The first gear of a toy's drive sits on the motor's knurled 1.0 mm shaft. The shaft ends 2.8 mm in front of the motor's face, and a bearing boss takes up the first 0.7 mm of that. The pinion drives a crown gear with 30 teeth of module 0.3 and a pressure angle of 20 degrees, and must turn 3.75 times as fast. The crown's teeth lie between 0.95 and 1.8 mm in front of the motor's face, and the disc that carries them is 1.7 mm from the shaft's axis; their tips come within 1.0 mm of that axis. The motor gives 0.24 mN m when stalled on its cells and runs at up to 18,500 rpm, in grease. Fitting is by a hand press, 200,000 times a year.

A ratio of 3.75 to 30 teeth leaves 8 teeth. With so few, a standard tooth is cut thin at its root, so I shift the profile outward by 0.4 modules. The tips are then 3.2 mm across, and pass the crown's disc with 0.1 mm to spare. The gaps have flat floors with rounded corners, which leaves room for the crown's tips.

The pinion is 2.0 mm long. It ends flush with the shaft and stays 0.1 mm off the motor's boss, so it covers the crown's teeth with some length over on both sides.

The bore is 0.95 mm, so the knurled shaft holds it by the press fit alone, and a small lead-in starts it straight. The wall under the teeth is only 0.47 mm. Nylon fills that in the mould, and stretches over the shaft without splitting.

The model, in CadQuery:

```python
"""Pinion. Z runs along the shaft, away from the motor; z = 0 is the end toward the motor, 0.8 mm in front of the motor's face."""

import math
import cadquery as cq

PRESSURE_ANGLE, SHIFT = 20, 0.4
PINION_DEDENDUM, ROOT_FILLET, ROOT_LEAN = 1.25, 0.38, 10  # a pinion's gaps: depth and corner radius in modules, and the lean of their sides
STAGES = [(8, 30), (8, 34), (8, 34), (9, 30)]  # pinion and wheel, from the motor on
MODULES = (0.3, 0.3, 0.3, 0.4)
PINION_LENGTH, PINION_BORE = 2.0, 0.95


def bore(d, start, end, first=0.15):
    """A hole along Z; first is the size of the lead-in at its start."""
    r = d / 2
    profile = [(0, start), (r + first, start), (r, start + first), (r, end), (0, end)]
    return cq.Workplane("XZ").polyline(profile).close().revolve(360, (0, 0), (0, 1))


def tip_radius(teeth, module):
    """Pinions are shifted out."""
    return module * (teeth / 2 + 0.95 + SHIFT)


def base_radius(teeth, module):
    return module * teeth / 2 * math.cos(math.radians(PRESSURE_ANGLE))


def flank_angle(teeth, module, r):
    """Half the angle that an involute tooth takes up at the radius r."""
    angle, here = math.radians(PRESSURE_ANGLE), math.acos(min(base_radius(teeth, module) / r, 1))
    return (math.pi / 2 + 2 * SHIFT * math.tan(angle)) / teeth + math.tan(angle) - angle - math.tan(here) + here


def toothed(teeth, module, length):
    """A spur pinion with a tooth on X; its gaps have a flat floor for the wheel's tips."""
    base, tip = base_radius(teeth, module), tip_radius(teeth, module)
    root = module * (teeth / 2 - (PINION_DEDENDUM - SHIFT))
    radii = [base + (tip - base) * (k / 4) ** 1.5 for k in range(5)]

    # half the width of a gap's floor
    half_gap = math.pi / teeth - flank_angle(teeth, module, base)
    drop = base * math.cos(half_gap) - root
    floor = base * math.sin(half_gap) - drop * math.tan(math.radians(ROOT_LEAN))
    corner, corner_angle = math.hypot(root, floor), math.atan2(floor, root)

    def polar(r, angle):
        return r * math.cos(angle), r * math.sin(angle)

    def at(r, side, tooth):
        return polar(r, 2 * math.pi * tooth / teeth + side * flank_angle(teeth, module, r))

    outline = cq.Workplane("XY").moveTo(*at(base, -1, 0))
    for k in range(teeth):
        middle = 2 * math.pi * (k + 0.5) / teeth
        outline = (
            outline.spline([at(r, -1, k) for r in radii[1:]], includeCurrent=True)
            .lineTo(*at(tip, 1, k))
            .spline([at(r, 1, k) for r in radii[-2::-1]], includeCurrent=True)
            .lineTo(*polar(corner, middle - corner_angle))
            .lineTo(*polar(corner, middle + corner_angle))
            .lineTo(*at(base, -1, k + 1))
        )
    return (
        outline.close()
        .extrude(length)
        .edges("|Z")
        .filter(lambda e: math.hypot(e.Center().x, e.Center().y) < (corner + base) / 2)
        .fillet(ROOT_FILLET * module)
    )


result = toothed(STAGES[0][0], MODULES[0], PINION_LENGTH).cut(bore(PINION_BORE, 0, PINION_LENGTH, 0.1))
```
